Inside each lamp head of a book scanner, two floodlights hang by their yokes from a plate that spans between the head's end discs. Use the plate's mid-length and the head's centre line as datum, in mm (along, across). The discs' inner faces are 464 apart, each with a slot for a tab 40 wide and 9 thick, centred 5 across. Each lamp weighs 3.9 N, gives off up to 10 W and is centred 140 to one side; its yoke has two M6 screws 76 apart, at 24 across. A 9 mm stiffening rib stands under the plate, centred at -25.5 across, with four tabs 50 long at ±75 and ±200 along and an M6 screw in the middle. The discs have a radius of 120, and the plate lies 98 to 107 from their centre. For 20 scanners we need 40 plates a year.

Two lamps of 3.9 N, each 92 mm from its nearer end, bend the plate with 3.9 x 0.092 = 0.36 N m. At the rib's slots 75 mm of width remain, 9 mm thick, so that is 360/1,010 = 0.4 MPa, before the rib helps. Plywood is strong enough, and the yokes hold the warm lamp bodies away from it. I cut it by laser at 9 mm, the thickness that the discs' slots take.

The plate runs from -39 to 45 mm across. That puts 9 mm of wood outside the rib's slots and 18 mm beyond the yoke screws' holes, and keeps the corners within the discs' outline: at 107 mm out, 45 mm across is 116 mm from the centre.

A 40 mm tab at each end enters its disc. Four slots of 50.3 x 9.3 mm take the rib, and five 6.6 mm holes take the screws. Two rounded ears with 40 x 7 mm slots stand on the long edge above the lamps, and reach 2 mm past the discs' outline.

CAD program (CadQuery, mm):

```python
"""Lamp plate."""

import cadquery as cq

T = 9  # beech-faced plywood, left bare; T is the sheet as measured, and the slots follow it
PLAY = 0.3  # of a tab in its slot: EN 315 lets a sheet stray so far from its mean
LEAD_IN = 1
M6_HOLE = 6.6
INNER = 232  # from mid-length to the discs' inner faces
OUTER = INNER + T  # their outer faces
PLATE_LOW = -39
PLATE_TOP = 45
PLATE_TAB = 40
PLATE_TAB_Y = 5
EAR_L, EAR_H, EAR_SLOT = 90, 14, 40
RIB_Y = -30
RIB_TAB = 50
RIB_TABS = (-200, -75, 75, 200)
LAMP_X, LAMP_Y, LAMP_SCREW = 140, 24, 38
CLIP_W = 7

LAMP_HOLES = [(side * LAMP_X + x, LAMP_Y) for side in (-1, 1) for x in (-LAMP_SCREW, LAMP_SCREW)]
EARS = [(-LAMP_X, PLATE_TOP), (LAMP_X, PLATE_TOP)]

tabs = (
    cq.Workplane("XY")
    .center(0, PLATE_TAB_Y)
    .rect(2 * OUTER, PLATE_TAB)
    .extrude(T)
    .edges("|Z")
    .chamfer(LEAD_IN)
)

ears = (
    cq.Workplane("XY")
    .pushPoints(EARS)
    .rect(EAR_L, 2 * EAR_H)
    .extrude(T)
    .edges("|Z")
    .fillet(10)
)

plate = (
    cq.Workplane("XY")
    .center(0, (PLATE_LOW + PLATE_TOP) / 2)
    .rect(2 * INNER, PLATE_TOP - PLATE_LOW)
    .extrude(T)
    .union(tabs)
    .union(ears)
    .faces(">Z")
    .workplane(origin=(0, 0, T))
    .pushPoints(EARS)
    .slot2D(EAR_SLOT, CLIP_W)
    .cutThruAll()
    .pushPoints([(x, RIB_Y + T / 2) for x in RIB_TABS])
    .rect(RIB_TAB + PLAY, T + PLAY)
    .cutThruAll()
    .pushPoints([(0, RIB_Y + T / 2), *LAMP_HOLES])
    .hole(M6_HOLE)
)

result = plate
```
